Students reach past the rear ends of a drone's two payload bars whenever they change the battery, so the sawn ends need a soft cover. Each bar is a 10 mm tube with a 1 mm wall. Measured from its end, the bar is free for 32 mm; beyond that the nearest edge of a plate is 8 mm from its axis. The cover must stay on through vibration and hard landings, yet come off by hand, without tools or glue, when it has to be changed. It lives outdoors in sun and light rain, from 0 to 40 °C. Two go on each craft, which makes 3,000 a year.

Stretch alone can hold this cover, so it is a plain rubber cap with nothing to lose or tighten. The bore is 9.6 mm on a 10 mm tube, 0.4 mm of grip along most of its 16 mm depth. A flare 1.5 mm deep at the mouth leads it over the sawn edge.

It is 20 mm long, so it stops well before the plate that begins 32 mm along the bar. That leaves it free to be 19 mm across, large enough to pinch and pull off. The end is 4 mm thick, so the tube's edge does not punch through when the bar is knocked, and its outer corner is rounded to almost 5 mm for passing hands.

EPDM stands sun and rain. The cap is compression moulded, which suits a thick, simple shape at 3,000 a year.

CAD program (OpenSCAD, mm):

```openscad
// Rail cap. Its mouth is at z = 0, and the bar's end comes to z = 16.

$fn = 96;

RAIL_D = 10;
RAIL_CAP_D = 19;
RAIL_CAP_L = 20;

outside = RAIL_CAP_D;
length = RAIL_CAP_L;
tube_d = RAIL_D;
end = 4;

grip = tube_d / 2 - 0.2;
chamfer = 1.5;
fillet = outside / 4;

// Half a section, as (radius, height), for a revolve about z.
module cap_section() {
    polygon(concat(
        [
            [grip + 0.8, 0],
            [outside / 2 - chamfer, 0],
            [outside / 2, chamfer]
        ],
        [
            for (i = [0 : $fn / 4])
                let (a = i * 360 / $fn)
                [outside / 2 - fillet + fillet * cos(a), length - fillet + fillet * sin(a)]
        ],
        [
            [0, length],
            [0, length - end],
            [grip, length - end],
            [grip, 1.5]
        ]
    ));
}

module cap() {
    rotate_extrude()
        cap_section();
}

cap();
```
